A concrete hopper stands on load cells and must float freely while it is weighed, yet stay put when its trolley brakes or hits a buffer. Four of these parts hang under the hopper's collar and meet fixed stops.

- The collar's underside is the datum. It is 80 mm wide, runs along the rod, and has edges rounded to 16 mm. The trolley's top lies 150 mm below it.
- An M16 rod runs horizontally, 75 mm below the datum. It must pass without touching, with at least 2 mm all round.
- A nut on the rod, with a 34.5 mm flange, stops the part along the rod. A screw's end stops it at right angles, at the same height, 41 mm from the rod's axis with 1 mm of play.
- Worst case: 28 kN on one part, at a buffer hit.
- Wet, gritty surroundings; 48 a year.

The stop screw fixes one face 40 mm from the rod's axis. An 80 x 80 mm square section gives that face, and a flat one for the nut, straight from the saw. I use S355 with an 8 mm wall, welded to the collar by its end. The two walls that face along the screw end over the collar's rounded edges, so the weld there has to fill a groove that opens from 2 mm to 16 mm.

28 kN acting 75 mm below the weld is 2.1 kN m. The section's modulus is about 45 cm³, so it sees less than 50 MPa at the weld. The wall under the screw's end is worked harder, since 28 kN bends it between the corners. Its surface yields there and may keep a slight dent. But its plastic moment is 355 x 8² / 4 = 5,700 N mm per mm, and it folds only at about eleven times that, or 60 kN.

One cross hole of 22 mm goes through both walls, 75 mm from the top, and leaves 3 mm round the rod. The nut's flange still bears on a ring of 555 mm², at about 50 MPa. The walls that face the screw stay whole.

A length of 120 mm puts 34 mm of metal below the hole and keeps the lower end 30 mm clear of the trolley, where grit can fall through.

CAD program (FreeCAD, mm):

```python
"""Check block. z = 0 is the end that is welded to the collar, and z points down to the trolley."""

import FreeCAD as App
import Part
from FreeCAD import Vector


class Section:
    def __init__(self, w, h, wall):
        self.w, self.h, self.wall = w, h, wall


class Flat:
    def __init__(self, w, h):
        self.w, self.h = w, h


class Plate:
    def __init__(self, w, h, t):
        self.w, self.h, self.t = w, h, t


RAIL = Flat(50, 30)  # bright flat, h11; its butt welds are ground flush
BEAM = Section(200, 250, 10)
AXLE_DROP = 30  # under the middle of the beam
WHEEL_D = 250
GIRDER = Section(250, 450, 10)
GIRDER_BOTTOM = 2520
GIRDER_TOP = GIRDER_BOTTOM + GIRDER.h
RAIL_SOLE = Flat(200, 15)  # carries the trolley rail across to the girder's webs
RAIL_BED = GIRDER_TOP + RAIL_SOLE.h
TROLLEY_AXLE_Z = RAIL_BED + RAIL.h + WHEEL_D / 2
TROLLEY_Z = TROLLEY_AXLE_Z + AXLE_DROP
TROLLEY_TOP = TROLLEY_Z + BEAM.h / 2
CELL_PAD = Plate(230, 146, 15)
CELL_SHOE = Plate(120, 200, 12)
CELL_H = 123
COLLAR_BOTTOM = TROLLEY_TOP + CELL_PAD.t + CELL_H + CELL_SHOE.t
CHECK_BLOCK = Section(80, 80, 8)
CHECK_L = 120
CHECK_WAY = 22
CHECK_RISE = (COLLAR_BOTTOM - TROLLEY_TOP) / 2
X = Vector(1, 0, 0)


def rounded_bar(w, h, r, length):
    """Bar along z, centred on the z axis, with its long edges rounded."""
    bar = Part.makeBox(w, h, length, Vector(-w / 2, -h / 2, 0))
    return bar.makeFillet(r, [e for e in bar.Edges if e.BoundBox.ZLength > length / 2])


def hollow(section, length):
    """Hollow section to EN 10219."""
    outer = rounded_bar(section.w, section.h, 2 * section.wall, length)
    inner = rounded_bar(section.w - 2 * section.wall, section.h - 2 * section.wall, section.wall, length)
    return outer.cut(inner)


hole = CHECK_WAY

part = hollow(CHECK_BLOCK, CHECK_L)
part = part.cut(Part.makeCylinder(hole / 2, CHECK_BLOCK.w, Vector(-CHECK_BLOCK.w / 2, 0, CHECK_RISE), X))

result = part
Part.show(result)
```
